A well plate lies in a nest and must be held by hand, without tools, down on the nest's pad and against its far left wall. The plate's wells stand on the pad, which ends at x = -25.5; its skirt hangs 0.5 mm clear of the nest's floor. Design the lever that does it. Datum: pivot axis, x to the right, z up; y = 0 is the rear face of the pivot's lug.

The plate's right edge is at x = -15.9. Its flange reaches from z = -3.5 to -1.1; above that, the plate's wall stands at x = -17.6. The nest leaves a gap from y = -0.1 to 8.3, with its floor at z = -4. The pivot is a shoulder screw, whose 5 mm of M3 thread starts at y = 0.85 and turns with the lever. A wave washer in front of the lever gives friction worth 10 N at the flange. A robot head passes behind the lever at z = 13.5, no nearer than y = 11.2; only its needle holder comes farther forward, with its foot down to z = 10 and out to x = -14.5. The lever folds away to the right for loading. Wet, wiped with ethanol. 100 a year.

One finger has to push in two directions, down and left. A ramp does both: it meets the top edge of the flange at 60 degrees to the horizontal, so turning the lever down wedges the plate into its corner. The push lands 9.6 mm outside the pad, but it is 1.7 times as strong to the left as down, so a friction coefficient of 0.05 at the left wall keeps the plate from tipping. The ramp runs on 1.5 mm below the flange's top, so it also catches a plate that still lies 0.5 mm to the right, which is all of the nest's play. For a plate that sits a little lower, the lever turns further.

The tip ends at x = -16.9, 0.7 mm short of the plate's wall. With the lever closed, the hub rises 4.5 mm above the pivot, far below the passing head. Left upright, the lever reaches 16.9 mm, higher than the head's underside, but the head stays 3.9 mm behind it, and the needle holder's foot 1 mm outside its swing.

I make it 6.5 mm wide, which leaves 1 mm to the rear of the gap and holds all 5 mm of the screw's thread. The hub is 9 mm across, so 3 mm of metal surrounds the M3 thread. The whole outline lies in one plane, so it is milled from 6061 in one clamping, thread included, and needs no tooling. Anodising protects it from ethanol.

The model, in FreeCAD:

```python
"""Plate clamp. The ramp on its finger wedges the plate's flange down and to the left; a wave washer keeps it there.

The brief's datum lies at x = 79.5, y = -52.85, z = 63.5 in this program; the axes point the same way.
"""

import math
import FreeCAD as App
import Part
from FreeCAD import Vector

BACK = Vector(0, 1, 0)
PLATE_L = 127.76
PLATE_FLANGE = 2.4
PLATE_Z = 60
PLATE_PLAY = 0.5
PLATE_X = -PLATE_PLAY / 2  # the clamp pushes it against the nest's left wall
CLAMP_AT, CLAMP_R, CLAMP_Y, CLAMP_TIP, CLAMP_TOP = (79.5, 63.5), 4.5, (-52, -45.5), 62.6, 65.5
RAMP_ANGLE = 60
RAMP_DROP = 1.5


def size(limits):
    return limits[1] - limits[0]


def edges_at(shape, *corners):
    """The edges along y that run through the profile's corners."""
    middles = [Vector(cx, sum(CLAMP_Y) / 2, cz) for cx, cz in corners]
    return [e for e in shape.Edges if any(e.CenterOfMass.distanceToPoint(m) < 0.001 for m in middles)]


x, z = CLAMP_AT
edge, flange, lean = PLATE_X + PLATE_L / 2, PLATE_Z + PLATE_FLANGE, 1 / math.tan(math.radians(RAMP_ANGLE))
heel = edge + RAMP_DROP * lean

# the finger's top and bottom end on the round head
neck_top = (x - math.sqrt(CLAMP_R**2 - (CLAMP_TOP - z)**2), CLAMP_TOP)
neck_bottom = (x - math.sqrt(CLAMP_R**2 - (flange - z)**2), flange)
tip = (CLAMP_TIP, CLAMP_TOP)
step = (heel + 3, flange)
corners = [neck_top, tip, (CLAMP_TIP, flange + (edge - CLAMP_TIP) / lean), (heel, flange - RAMP_DROP),
           (heel + 1, flange - RAMP_DROP), step, neck_bottom]
points = [Vector(cx, CLAMP_Y[0], cz) for cx, cz in corners]
finger = Part.makePolygon(points)
head = Part.Arc(points[-1], Vector(x + CLAMP_R, CLAMP_Y[0], z), points[0]).toShape()
side = Part.Face(Part.Wire(finger.Edges + [head]))

lever = side.extrude(BACK * size(CLAMP_Y))
lever = lever.makeFillet(1, edges_at(lever, tip))
lever = lever.makeFillet(2.2, edges_at(lever, step, neck_top, neck_bottom))
lever = lever.cut(Part.makeCylinder(3 / 2, size(CLAMP_Y), Vector(x, CLAMP_Y[0], z), BACK))  # M3

result = lever
Part.show(result)
```
